Two air channels lie side by side in a cover, under a flat metal plate. I need one seal that keeps them apart from each other and from outside, at 10 bar and 0 to 60 °C.

Measured in mm from the cover's centreline and the underside of the body, and seen through the cover from its outer side with x to the right, the channels run:
- A: (-21.2, 16.8), (-21.2, 23), (22.2, 23), (30.7, 31.5)
- B: (21.2, 16.8), (21.2, 13.6), (18.2, 10.6), (-24.4, 10.6), (-27.4, 13.6), (-27.4, 28.2), (-30.7, 31.5)

A field from (-15, 16.8) to (15, 16.8) stays open for a screw. The groove is 1.6 wide and 1.2 deep, its centreline 3.1 from these lines. Where its runs meet, the corners between them are cut away too. The plate closes flush over the groove. We build 5,000 covers a year, one seal in each.

Separate rings would need two grooves between neighbouring channels. The lines lie 6.2 mm apart, so one shared cord fits midway, and the whole seal becomes a single web. It is also one piece to lay in place. It is moulded in nitrile, which suits air and this temperature range.

The cord is 1 mm wide and 1.6 mm high. In the 1.2 mm groove it is squeezed by 25%. Its section of about 1.54 mm² fills 80% of the groove's 1.92 mm², so the rubber has somewhere to go when the plate closes.

Where the runs meet, the corners are filled with rubber to match the groove. The edges on the groove's side are chamfered by 0.25 mm, which helps the seal drop in. The other side is flat, bears on the plate and forms the mould's parting face.

The model, in CadQuery:

```python
"""Plate seal. Its chamfered side lies toward the port cover."""

import cadquery as cq

SIDES = (1, -1)  # right, left, as seen from the cover's outer side
WIDTH = 78
HEIGHT = 37
PASSAGE_X, PASSAGE_Z = WIDTH / 2 - 8.3, HEIGHT - 5.5  # where the channels end
CORD_W = 1
CORD_H = 1.6
CORD_EDGE = 0.25
FEED_X, FEED_Z = 21.2, 16.8
CHANNEL_PITCH = 6.2
CHANNEL_BEND = 3
PASSAGES = [(side * PASSAGE_X, PASSAGE_Z) for side in SIDES]
FEEDS = [(side * FEED_X, FEED_Z) for side in SIDES]
OVER, UNDER, OUTSIDE, INSIDE = FEED_Z + CHANNEL_PITCH, FEED_Z - CHANNEL_PITCH, FEED_X + CHANNEL_PITCH, FEED_X - CHANNEL_PITCH
CHANNEL_A = [FEEDS[1], (-FEED_X, OVER), (PASSAGE_X - PASSAGE_Z + OVER, OVER), PASSAGES[0]]
CHANNEL_B = [FEEDS[0], (FEED_X, UNDER + CHANNEL_BEND), (FEED_X - CHANNEL_BEND, UNDER), (CHANNEL_BEND - OUTSIDE, UNDER),
             (-OUTSIDE, UNDER + CHANNEL_BEND), (-OUTSIDE, PASSAGE_Z - PASSAGE_X + OUTSIDE), PASSAGES[1]]
MIDDLE_FIELD = [(-INSIDE, FEED_Z), (INSIDE, FEED_Z)]


def rounded(loop, radius, height):
    """Plate that reaches a radius beyond a counterclockwise loop, round at its outer corners."""
    corners = []
    for before, here, after in zip(loop[-1:] + loop[:-1], loop, loop[1:] + loop[:1]):
        before, here, after = cq.Vector(*before), cq.Vector(*here), cq.Vector(*after)
        arriving, leaving = (here - before).normalized(), (after - here).normalized()
        n1 = cq.Vector(arriving.y, -arriving.x)
        n2 = cq.Vector(leaving.y, -leaving.x)
        if arriving.cross(leaving).z < -1e-6:  # inner corner, sharp
            points = [here + (n1 + n2) * (radius / (1 + n1.dot(n2)))]
        else:
            points = [here + n1 * radius, here + n2 * radius]
        corners.append([(p.x, p.y) for p in points])

    sketch = cq.Workplane("XY").moveTo(*corners[-1][-1])
    for corner in corners:
        sketch = sketch.lineTo(*corner[0])
        if len(corner) == 2:
            sketch = sketch.tangentArcPoint(corner[1], relative=False)
    return sketch.close().extrude(height)


def track(path, width, height):
    """Round-ended strip along the path."""
    return rounded(path + path[-2:0:-1], width / 2, height)


# round channel A
upper = [PASSAGES[0], CHANNEL_A[2], CHANNEL_A[1], (FEED_X, FEED_X + PASSAGE_Z - PASSAGE_X)]
# round channel B and the field, up to the middle of channel A
lower = [CHANNEL_B[2], CHANNEL_B[1], (FEED_X, OVER - 2), (-OUTSIDE, OVER - 2),
         CHANNEL_B[5], PASSAGES[1], CHANNEL_B[5], CHANNEL_B[4], CHANNEL_B[3]]

reach = (CHANNEL_PITCH + CORD_W) / 2
seal = rounded(upper, reach, CORD_H).faces(">Z").edges().chamfer(CORD_EDGE)
seal = seal.union(rounded(lower, reach, CORD_H).faces(">Z").edges().chamfer(CORD_EDGE))

for path in (CHANNEL_A, CHANNEL_B, MIDDLE_FIELD):
    seal = seal.cut(track(path, CHANNEL_PITCH - CORD_W, CORD_H))

openings = seal.faces(">Z").val().innerWires()
result = seal.newObject([edge for wire in openings for edge in wire.Edges()]).chamfer(CORD_EDGE)
```
